A small pointer shows how far a valve has opened. It sits on a level face of the coupling that rises and falls with the valve's stem, and is held by one M4 screw. The screw's axis and that level face are the datum.

The scale is upright and fixed. Its face is 8 mm behind the screw's axis. Its tick marks begin 23 mm to the right and run on to the right, the short ones for 5 mm. The zero line can be set anywhere from 0.5 to 4.5 mm above the level face. Ticks are 5 mm apart. The scale's screw heads stand 4 mm proud of it, 26 mm or more to the right, beyond both ends of the travel.

The pointer travels 84 mm and may touch nothing. It stands outdoors and gets knocked by sleeves and tools. 300 a year.

Since it lives outdoors and gets knocked, I cut it from 2.5 mm stainless 304 sheet by laser and tumble the edges smooth. No bend is needed: the flat part lies on the coupling and its upper edge is the reading line, 2.5 mm up, in the middle of the scale's adjustment.

It reaches 28 mm from the screw, so the tip covers the length of the short ticks. The strip is 9 mm wide, which leaves 3.5 mm between its straight rear edge and the scale. Over the last 10 mm the front edge slants back to a 2 mm nose.

The screw end is rounded about a 4.5 mm hole.

The part in CadQuery (millimetres):

```python
"""Pointer."""

import cadquery as cq

POINTER_L, POINTER_W, POINTER_T, POINTER_TIP, POINTER_NOSE = 28, 9, 2.5, 10, 2  # its upper edge is read
M4_CLEAR = 4.5

r = POINTER_W / 2
pointer = (
    cq.Workplane("XY")
    .moveTo(0, -r)
    .lineTo(POINTER_L - POINTER_TIP, -r)
    .lineTo(POINTER_L, r - POINTER_NOSE)
    .lineTo(POINTER_L, r)
    .lineTo(0, r)
    .threePointArc((-r, 0), (0, -r))
    .close()
    .moveTo(0, 0)
    .circle(M4_CLEAR / 2)
    .extrude(POINTER_T)
)

result = pointer
```
